- Left piece of a drawer's back wall; the middle of the back is left open for a drain pipe.
- Datum: the box's outer left face and lower edge.
- Left side: 15 mm thick, 96 mm high, with three dovetails at heights 22, 50 and 78 mm, 8 mm thick, 10 mm long, 13.8 mm wide at the tip, 14° flanks, roots rounded to a 1.6 mm radius.
- Notch wall: meets this piece's right end at 143.5 mm. It is 15 mm thick and stands on the bottom, 25 to 96 mm high. It has two 6 mm bores, 10.5 mm deep, 32 mm apart, centred 60.5 mm up, for 40 mm pegs.
- Bottom: 6 mm lip centred 22 mm up, entering 5.5 mm.
- Slide runner: 24 mm wide, centred at 28.5 mm, its top 13 mm up. Its 4 mm hook pin enters 5 mm from behind, 21 mm up.
- Drawer load 300 N; damp air; 600 a year.

Five things meet in a piece 143.5 mm long, so each gets its own place. The runner passes below, through a notch 30 mm wide and 13 mm high, with 3 mm free on each side. Above it, a 6 mm hole takes the hook's pin. It goes only 6 mm in from behind, because the bottom's 6 mm groove comes from the other face at nearly the same height; 3 mm of the 15 mm wall stays between them.

At the left end, half-blind sockets hold the side's tails. The right end butts against the notch wall, which is too thin for long pegs. They sit 10 mm in that wall and 30 mm here, in holes 32 mm deep.

Pine with its grain along the wall gives those pegs length to grip. The wall is routed flat, bored for the pegs and varnished.

CAD program (CadQuery, mm):

```python
"""Left short back, lying with its inner face up.

x = 0 is the middle of the drawer, 228.5 mm right of the box's outer left face; y = 0 is the lower edge and z = 0 the rear face.
"""

from math import radians, tan
import cadquery as cq

MID_BAY = 468
PLAY = 0.2
GROOVE = 6
PEG = 6
DOWEL_L = 40
RAIL_PITCH = 32
BOX_H = 96
WALL = 15
BOX_SIDE_GAP = 5.5
BOTTOM_T, BOTTOM_LIP, RECESS = 12, 6, 13  # the runners lie in the recess under the rebated bottom
TAIL_W, TAIL_L, TAIL_ANGLE, TAIL_PITCH, TAILS = 14, 10, 14, 28, 3  # half-blind dovetails
TAIL_T = 8
SOCKET_CHAMFER = 2
NOTCH_W = 140
NOTCH_PEG = 10
RUNNER_IN = 34
RUNNER_W = 24
RUNNER_ROOM = 3
HOOK_Z = 8
BOX_FLOOR = RECESS + BOTTOM_T  # above the box's lower edge
BOX_GROOVE, NOTCH_H = BOX_FLOOR - BOTTOM_LIP / 2, BOX_H - BOX_FLOOR
TAIL_ROWS = [BOX_GROOVE + k * TAIL_PITCH for k in range(TAILS)]  # the lowest tail covers the groove
TAIL_SLOPE = tan(radians(TAIL_ANGLE))
TAIL_NECK = TAIL_W - 2 * TAIL_L * TAIL_SLOPE


def box_width(bay):
    return bay - 2 * BOX_SIDE_GAP


def dovetail_socket():
    """z = 0 is its floor and x = 0 the outside of the box; the side's shoulder covers its round end."""
    tail = cq.Workplane().slot2D(2 * TAIL_T + TAIL_W, TAIL_W).extrude(TAIL_L, taper=TAIL_ANGLE)
    chamfer = (
        cq.Workplane(origin=(0, 0, TAIL_L - SOCKET_CHAMFER))
        .slot2D(2 * TAIL_T + TAIL_NECK, TAIL_NECK)
        .extrude(SOCKET_CHAMFER, taper=-45)
    )
    return tail.union(chamfer)


def make_left_short_back():
    outside, inside = -box_width(MID_BAY) / 2, -(NOTCH_W / 2 + WALL)
    length = inside - outside
    runner_x = RUNNER_IN - MID_BAY / 2

    part = cq.Workplane(origin=(outside, 0, 0)).box(length, BOX_H, WALL, centered=False)

    socket = dovetail_socket()
    for y in TAIL_ROWS:
        part = part.cut(socket.translate((outside, y, WALL - TAIL_L)))

    groove = cq.Workplane(origin=(outside, BOX_GROOVE, WALL - GROOVE)).box(
        length, BOTTOM_LIP + PLAY, GROOVE, centered=(False, True, False)
    )

    # notch for the runner and hole for its hook's pin
    notch = (
        cq.Workplane(origin=(runner_x, 0, 0))
        .rect(RUNNER_W + 2 * RUNNER_ROOM, 2 * RECESS)
        .extrude(WALL)
        .edges("|Z")
        .fillet(RUNNER_ROOM)
    )
    hook = cq.Workplane(origin=(runner_x, RECESS + HOOK_Z, 0)).circle(6 / 2).extrude(6)

    pegs = (
        cq.Workplane("YZ", origin=(inside, BOX_H - NOTCH_H / 2, WALL / 2))
        .pushPoints([(-RAIL_PITCH / 2, 0), (RAIL_PITCH / 2, 0)])
        .circle(PEG / 2)
        .extrude(-(DOWEL_L - NOTCH_PEG + 2))
    )
    return part.cut(groove).cut(notch).cut(hook).cut(pegs)


result = make_left_short_back()
```
